- Fixed handle of a two-handled hydraulic tool, which also shelters the rubber oil bladder.
- Distances are from the tube's upper end.
- That end sits in a steel cup: socket Ø25.2, 8 deep. The joint is permanent.
- The bladder, 19.4 outside, hangs 142 down inside, its plug included. It must move freely, with air reaching it from the lower end.
- A soft grip, 103 long with a Ø24 socket and a 2.5 thick end, which has a Ø3 vent through it, is pushed over the lower end. Its middle must be at 156, opposite the grip on the lever.
- Load: 400 N sideways at mid-grip.
- Outdoor use; 5,000 a year.

Stock tube does all of this with one saw cut at each end, deburred inside and out so that it cuts neither the bladder nor the grip. Ø25 fits the cup's socket with 0.2 mm of play and stretches the grip's Ø24 socket enough to hold it.

A 2 mm wall leaves a Ø21 bore, which is 0.8 mm a side round the bladder. The bore stays open to the lower end, where the grip's vent lets in air.

The load bends the tube most where it leaves the cup, 148 mm from mid-grip. 400 N gives 59 N m there, and on a section modulus of 770 mm³ that is 77 MPa, a third of the yield of S235. A stronger steel would bring nothing, and S235 welds easily to the cup.

The length follows from the grip. Its middle is at 156 mm and half its length is 51.5 mm; less the 2.5 mm end, the tube is 205 mm long. Powder coat, applied after welding, keeps rust off the outside. It hardly reaches into the bore, which gets a film of the tool's own oil instead.

The part in build123d (millimetres):

```python
"""Handle tube, upright, with z = 0 at its lower end."""

from build123d import *

TUBE_D, TUBE_BORE, TUBE_L = 25, 21, 205


def turned(outline):
    """Revolves the corners (diameter, z) or (diameter, z, fillet) about Z."""
    with BuildPart() as part:
        with BuildSketch(Plane.XZ) as section:
            Polygon(*[(d / 2, z) for d, z, *_ in outline], align=None)
            for d, z, radius in [corner for corner in outline if len(corner) == 3]:
                fillet(section.vertices().sort_by_distance((d / 2, z))[0], radius)
        revolve(axis=Axis.Z)
    return part.part


outer = TUBE_D
inner = TUBE_BORE
start = 0
end = TUBE_L

result = turned([(inner, start), (outer, start), (outer, end), (inner, end)])
```
